- Passes a hoist gearbox's torque to a rope spool, and on to a second spool through a long rod. One a year.
- Positions from the inner end: a clamp coupling grips the first 36 mm; a ball bearing is centred at 78 mm; the spool sits from 113 to 241 mm, and its hub can be cross-pinned at 123 mm.
- The gearbox's hollow shaft runs from 296 to 402 mm, with a keyway for an 8 mm parallel key. The shaft must not stick out beyond it.
- Coupling, bearing, spool and gearbox all have 25 mm bores.
- Torque from the gearbox is 91 Nm, of which up to 54 Nm goes into this spool.
- The rope pulls with up to 1.7 kN, between 160 and 220 mm.

All four neighbours slide on to 25 mm, so the shaft is one diameter throughout: ground C45 shaft stock, faced to 400 mm and chamfered by 1 mm. It needs no turned seats.

The rope bends it between the bearing and the gearbox's middle, 271 mm apart. At worst that is 1,700 × 271 / 4 = 115 Nm, or 75 MPa; the torque adds 30 MPa of shear. At the spool's pin hole the moment is only 53 Nm, but the weakened section sees 76 MPa. C45 carries this.

The keyway is 50 mm long and 4 mm deep, centred at 349 mm, in the gearbox's middle. It passes 91 Nm with 7.3 kN on 4 × 42 mm, or 43 MPa. Its 7.98 mm width grips the key, so that it does not work loose as the load changes.

The spool hangs on an 8 mm pin in a reamed hole. Its 54 Nm shears the pin with 2.2 kN at each side, 43 MPa.

The part in build123d (millimetres):

```python
"""Drive shaft."""

from functools import cache
from build123d import *

X, Y, Z = Vector(1, 0, 0), Vector(0, 1, 0), Vector(0, 0, 1)
UP = (Align.CENTER, Align.CENTER, Align.MIN)
ROD_D = 25
ROD_END = 2635
STUB_FROM = ROD_END + 2
STUB_TO = {1: 3037, -1: 2958}
PIN_D = 8
KEY, KEYWAY, KEY_X, KEY_DEPTH = (8, 7, 50), 7.98, 2986, 4  # DIN 6885 A in a P9 keyway
SPOOL_X = 2750
SPOOL_HUB_L = 20
PIN_X = SPOOL_X + SPOOL_HUB_L / 2


def on(origin, z=Z, x=None):
    """The place whose own z, and x if given, point these ways."""
    z = Vector(z)
    return Plane(origin, x_dir=x or (Y if abs(z.X) > 0.99 else X - z * z.X), z_dir=z).location


def rod(d, spots, way, length, mode=Mode.ADD):
    """A round boss from each spot."""
    with Locations(*[on(spot, way) for spot in spots]):
        Cylinder(d / 2, length, align=UP, mode=mode)


def drill(d, spots, way, depth):
    rod(d, spots, way, depth, Mode.SUBTRACT)


def outline(points, radius=0):
    """A polygon, with all its corners rounded if a radius is given."""
    with BuildSketch(mode=Mode.PRIVATE) as s:
        with BuildLine():
            Polyline(*points, close=True)
        make_face()
        if radius:
            fillet(s.vertices(), radius)
    return s.sketch


def turned(points, mode=Mode.ADD):
    """A body of revolution about z, from (diameter, z) points."""
    revolve(Plane.XZ * outline([(d / 2, z) for d, z in points]), Axis.Z, mode=mode)


def spool_shaft(side):
    """Ground shaft stock, h6."""
    length = STUB_TO[side] - STUB_FROM
    with BuildPart() as p:
        turned([(0, 0), (ROD_D - 2, 0), (ROD_D, 1), (ROD_D, length - 1), (ROD_D - 2, length), (0, length)])
        drill(PIN_D, [(-ROD_D / 2, 0, PIN_X - STUB_FROM)], X, ROD_D)
    return p.part


@cache
def make_drive_shaft():
    with BuildPart() as p:
        add(spool_shaft(1))
        with BuildSketch(Plane((ROD_D / 2 - KEY_DEPTH, 0, KEY_X - STUB_FROM), x_dir=Z, z_dir=X)):
            SlotOverall(KEY[2], KEYWAY)
        extrude(amount=KEY_DEPTH, mode=Mode.SUBTRACT)
    return p.part


result = make_drive_shaft()
```
